A drone's satellite receiver and compass stand on a thin mast, away from the power leads. This small part joins receiver to mast.

- Mast: a plain 4 mm rod, upright.
- Receiver: a 50 mm disc of 22 g with a flat underside, fixed without screws. Its lead leaves the underside 16 mm from the mast's axis and must stay free, so keep within 15 mm of the axis.
- The receiver must sit square to the mast.
- Nothing magnetic, since the compass is right above.
- Loads are about 1 N, from vibration and gusts.
- Outdoors; 50 a year.

Round mast and round receiver suggest a turned part, and at 50 a year turning needs no tooling. Aluminium doesn't disturb the compass, and anodising protects it outdoors.

The receiver has no screws, so it is held by double-sided tape on a 24 mm disc. That gives 452 mm² of tape for a load of about 1 N, and leaves the lead, at 16 mm, free beside it.

Below, a stem 8 mm across takes the mast in a bore of 4.1 mm, 10 mm deep. The depth is two and a half times the rod's diameter, which keeps the disc square while the adhesive sets. The bore is blind and leaves 4 mm of metal at the top, so the tape has an unbroken face.

A cone joins stem to disc, whose rim is 1.5 mm thick. The whole part is 14 mm high.

The part in CadQuery (millimetres):

```python
"""GPS seat."""

import cadquery as cq

MAST_D = 4
MAST_SOCKET = 10
SEAT_D = 24
SEAT_H = 14
MAST_BOSS_D = 8


def make_gps_seat():
    seat = (
        cq.Workplane("XZ")
        .polyline([
            (0, 0),
            (MAST_BOSS_D / 2, 0),
            (MAST_BOSS_D / 2, SEAT_H - 4),
            (SEAT_D / 2, SEAT_H - 1.5),
            (SEAT_D / 2, SEAT_H),
            (0, SEAT_H),
        ])
        .close()
        .revolve(360, (0, 0, 0), (0, 1, 0))
    )
    socket = cq.Workplane("XY").circle((MAST_D + 0.1) / 2).extrude(MAST_SOCKET)
    return seat.cut(socket)


result = make_gps_seat()
```
